A light quadcopter for beginners needs a propeller that turns clockwise, seen from above, and forgives collisions. 200,000 a year of this hand.

- Work: lift 0.27 N at 4,500 rpm in hover and 0.45 N at 5,800 rpm, for about 4 and 7 mN m.

Heights from the top of the stem that carries it:
- Stem: round, about 4.8 mm, with two flats 3.4 mm apart over the top 2.4 mm and a 5 mm shoulder below.
- One 1.4 by 4 mm screw from above. It may enter the stem by 3.5 mm, and its head is 2.7 mm wide.
- A cap with a 6.8 mm bore pushes on over the screw. Its rim ends 0.5 mm above the stem's top.
- The motor's housing rises to -8.1 mm, between radii of 5 and 16 mm.
- The body's hood rises to about -5 mm beyond a radius of 60 mm.
- A guard's rim begins at about 76 mm radius.

Beginners hit things, so the blades are polypropylene, which bends and recovers where a stiffer plastic would snap.

The propeller is 130 mm across, about 10 mm inside the guard. Its chord is widest, about 20 mm, at 20 mm from the axis, and narrows to about 10 mm at the tip, while the blade angle falls from about 18° to 15°. The blades are 1.2 mm thick at the root and 0.9 mm at the tip. At 5,800 rpm each blade, about 0.78 g centred 32 mm from the axis, pulls with 0.00078 × 607² × 0.032 = 9.2 N. Its root at the drum has about 7.5 mm², so the spin stresses it by about 1.2 MPa, which is negligible. The blades rise toward their tips, which pass about 3 mm above the hood.

The hub is a 7.8 mm drum with a socket for the flats, 0.05 mm clear on each side. A 1 mm floor lies between the stem and the screw's head, so 3 mm of screw enters the stem. Above, a 6.6 mm spigot with six small ribs grips the cap.

CAD program (CadQuery, mm):

```python
"""Propeller A. Its zero height is 2 mm above the stem's top; only CAP_Z and TANG_Z are heights in the whole aircraft."""

import math
import cadquery as cq

DRAFT = 0.8  # degrees
PLAY = 0.1  # a side, between moulded faces
FIT = 2 * PLAY
CRUSH = 0.1
CAP_RIB_W = 0.8
SMALL_CLEAR = 1.6
SEAT = 1.0  # plastic under a screw's head
CAP_Z = 50.5  # one height for both hands, at which the tips pass the hood by 3.4
CAP_SKIRT = 1.5
SPIGOT_D = 6.8
SPIGOT_H = 1.8
SCREW_POCKET_D = 4.2
DRUM_D, DRUM_H, STEM_D = 7.8, 2.8, 4.8
TANG_Z, TANG_FLATS = (CAP_Z - CAP_SKIRT - DRUM_H - PLAY, CAP_Z - 2), 3.4  # the stem ends in two flats, and a screw under the cap holds the propeller on them
BLADE = [(2, 2.9, -2.3, -1.6, -3.6, 1.2), (8, 6, -1.5, -6.2, -5.7, 1.2), (14, 7, -1, -10.2, -6.8, 1.2), (20, 7.3, -0.7, -11.8, -6.9, 1.2),
         (29, 7.1, -0.6, -11, -6.2, 1.1), (38, 6.6, -0.5, -9.6, -5.4, 1), (47, 6, -0.45, -8.2, -4.65, 1), (56, 5.2, -0.45, -6.8, -3.95, 0.9), (65, 4.2, -0.6, -5.4, -3.2, 0.9)]
BLADE_EDGE, CAMBER, TIP_R = 0.7, 0.05, 2.5
SLOPE = math.tan(math.radians(DRAFT))


def peg(d, narrow_z, wide_z):
    """A drafted boss or core pin."""
    length = abs(wide_z - narrow_z)
    cone = cq.Solid.makeCone(d / 2, d / 2 + length * SLOPE, length, cq.Vector(0, 0, narrow_z), cq.Vector(0, 0, wide_z - narrow_z))
    return cq.Workplane(obj=cone)


def rod(d, z0, z1):
    return cq.Workplane("XY", origin=(0, 0, z0)).circle(d / 2).extrude(z1 - z0)


def crush_ribs(outer_r, width, z0, z1):
    """Six upright ribs round the axis."""
    bar = cq.Workplane("XY", origin=(0, 0, z0)).rect(3 * outer_r, width).extrude(z1 - z0)
    bars = bar
    for angle in (120, 240):
        bars = bars.union(bar.rotate((0, 0, 0), (0, 0, 1), angle))
    return bars.intersect(rod(2 * outer_r, z0, z1))


def tang(play):
    """The stem's upper end, with its two flats; with play, the propeller's socket for it."""
    low_z, top_z = (z - CAP_Z for z in TANG_Z)
    width, height = TANG_FLATS + play, top_z - low_z + 0.2
    flats = (
        cq.Workplane("XY", origin=(0, 0, top_z + 0.1))
        .rect(2 * STEM_D, width)
        .workplane(offset=-height)
        .rect(2 * STEM_D, width + 2 * height * SLOPE)
        .loft(ruled=True)
    )
    return peg(STEM_D + play, top_z, low_z).intersect(flats)


def blade_section(row, hand):
    """Leading edge, the middle of the camber line and trailing edge, in the plane across the blade."""
    _, y0, z0, y1, z1, _ = row
    return (hand * y0, z0), (hand * (y0 + y1) / 2, (z0 + z1) / 2 + CAMBER * (y0 - y1)), (hand * y1, z1)


def propeller(hand):
    drum_z = -CAP_SKIRT - DRUM_H
    tip_x, tip_y = BLADE[-1][0], hand * (BLADE[-1][1] + 0.45)

    sections = []
    for row in BLADE:
        points, rises = blade_section(row, hand), [t / 2 for t in (BLADE_EDGE, row[5], BLADE_EDGE)]
        upper = [(y, z + r) for (y, z), r in zip(points, rises)]
        lower = [(y, z - r) for (y, z), r in zip(points, rises)]
        section = (
            cq.Workplane("YZ", origin=(row[0], 0, 0))
            .moveTo(*upper[0])
            .threePointArc(upper[1], upper[2])
            .lineTo(*lower[2])
            .threePointArc(lower[1], lower[0])
            .close()
        )
        sections.append(section.val())
    blade = cq.Workplane(obj=cq.Solid.makeLoft(sections))

    # rounds the tip's leading corner
    corner = cq.Workplane("XY", origin=(tip_x + PLAY, tip_y, 0))
    rounding = corner.rect(2 * TIP_R, 2 * TIP_R).extrude(DRUM_H, both=True)
    rounding = rounding.cut(
        cq.Workplane("XY", origin=(tip_x + PLAY - TIP_R, tip_y - hand * TIP_R, 0)).circle(TIP_R).extrude(DRUM_H, both=True)
    )
    blade = blade.cut(rounding)

    spigot = rod(SPIGOT_D - FIT, -CAP_SKIRT, SPIGOT_H - CAP_SKIRT).faces(">Z").edges().chamfer(0.3)
    return (
        rod(DRUM_D, drum_z, -CAP_SKIRT)
        .union(spigot)
        .union(crush_ribs((SPIGOT_D + CRUSH) / 2, CAP_RIB_W, -CAP_SKIRT, SPIGOT_H - CAP_SKIRT - 0.4))
        .union(blade)
        .union(blade.rotate((0, 0, 0), (0, 0, 1), 180))
        .cut(peg(SCREW_POCKET_D, TANG_Z[1] + SEAT - CAP_Z, SPIGOT_H))
        .cut(rod(SMALL_CLEAR, drum_z, 0))
        .cut(tang(PLAY))
    )


result = propeller(-1)
```
